The spindle turns a glass code disc in step with a motor shaft, at up to 5,000 rpm and without backlash. Distances run from its front end, which faces the motor.

- Two bearings, 10 mm bore, at 4.1 to 9.1 and 11.3 to 16.3. Their inner rings are 12.9 mm outside. A spacer 2.2 mm long, 10.1 mm inside and 12.5 mm outside, stands between the inner rings. A 1 mm snap ring holds the front one.
- Coupling: a plastic tongue 8 mm long across the axis enters from the front by about 6 mm. It is 4.09 mm thick near its tip, within ±0.05 mm, and 4.2 mm at its root. One side is a thin prong that must be free to bend near the root, while the tip is gripped.
- Code disc: 38 mm across, 10.6 mm bore, 1 mm thick, front face at 18.3. It is glued on after being centred by its tracks.
- Dry, about 105 °C. 30,000 a year.

Everything here is round but the slot, so the spindle is turned from 303 stainless bar, slotted, and ground on its bearing seat. The seat is 10.004 mm, a light press for thin bearing rings.

A 12.4 mm shoulder stops the rear bearing and touches only its inner ring. Next comes a flange, 22 mm across and 1.5 mm thick, which gives the disc a broad glued face and runs 0.5 mm clear of the bearing. The 10 mm nose behind it leaves 0.3 mm all round, so the disc can be shifted until its tracks run true.

The slot is 4 mm wide and 6.3 mm deep. Its first 3.9 mm are eased to 4.4 mm, so the prong can bend there, and the last 2.4 mm grip the tongue's tip. There the width is held within ±0.015 mm, so that even the thinnest tongue, 4.04 mm, is gripped by about 0.02 mm and has no backlash. A 9.6 mm groove holds the snap ring.

The model, in OpenSCAD:

```openscad
// Encoder spindle.
//
// Its front end is at Z = 0, and it runs toward -Z. The Z_ sizes are places in the motor, counted from the motor's flange face.

$fn = 96;

FRONT_LEN = 22;
HOUSING_LEN = 40.5;
COVER_LEN = 29.5;
SHEET = 0.5;  // pitch and number of the steel sheets between the motor's front bracket and rear housing
SHEETS = 76;
STACK = SHEET * SHEETS;
GASKET = 0.5;
Z_STACK = -FRONT_LEN;
Z_HOUSING = Z_STACK - STACK;
Z_COVER = Z_HOUSING - HOUSING_LEN - GASKET;
Z_BACK = Z_COVER - COVER_LEN;
SPINDLE_K5 = 0.004;
// the coupling's slots are eased at the mouth, and grip its tips wherever it floats
TONGUE_W = 4;
SLOT_DEPTH = 6.3;
EASED_W = 4.4;
EASED_DEPTH = 3.9;
Z_REAR_BEARING = -124;
Z_SHAFT_END = Z_REAR_BEARING;
ENCODER_BEARING = [10, 19, 5, 12.9];
BASE_RING_Z = -7;
ENCODER_WAVE = 1.2;
Z_ENCODER_BEARINGS = [Z_BACK + BASE_RING_Z + 0.5 + ENCODER_WAVE, Z_BACK + BASE_RING_Z - 0.5 - ENCODER_BEARING[2]];
COUPLING_D = 14;
COUPLING_T = 2;
COUPLING_PLAY = 0.35;
Z_COUPLING = Z_SHAFT_END - COUPLING_PLAY - COUPLING_T / 2;
Z_SPINDLE = Z_COUPLING - COUPLING_T / 2 - COUPLING_PLAY;
SPINDLE_SHOULDER_D = 12.4;
SPINDLE_FLANGE_D = 22;
SPINDLE_FLANGE_T = 1.5;
CODE_T = 1;
Z_CODE = Z_ENCODER_BEARINGS[1] - 0.5 - SPINDLE_FLANGE_T;

module spindle_profile() {
    fit = (ENCODER_BEARING[0] + SPINDLE_K5) / 2;
    code = Z_CODE - Z_SPINDLE;
    ring = Z_ENCODER_BEARINGS[0] + ENCODER_BEARING[2] - Z_SPINDLE;
    shoulder = Z_ENCODER_BEARINGS[1] - Z_SPINDLE;
    polygon([
        [0, 0],
        [fit - 0.3, 0],
        [fit, -0.3],
        [fit, ring + 1.1],  // groove for the snap ring SW 10
        [4.8, ring + 1.1],
        [4.8, ring],
        [fit, ring],
        [fit, shoulder],
        [SPINDLE_SHOULDER_D / 2, shoulder],
        [SPINDLE_SHOULDER_D / 2, code + SPINDLE_FLANGE_T],
        [SPINDLE_FLANGE_D / 2, code + SPINDLE_FLANGE_T],
        [SPINDLE_FLANGE_D / 2, code],
        [5, code],
        [5, code - CODE_T - 0.2],
        [4.7, code - CODE_T - 0.5],
        [0, code - CODE_T - 0.5]
    ]);
}

module spindle() {
    difference() {
        rotate_extrude() spindle_profile();
        cube([COUPLING_D, TONGUE_W, 2 * SLOT_DEPTH], center = true);
        cube([COUPLING_D, EASED_W, 2 * EASED_DEPTH], center = true);
    }
}

spindle();
```
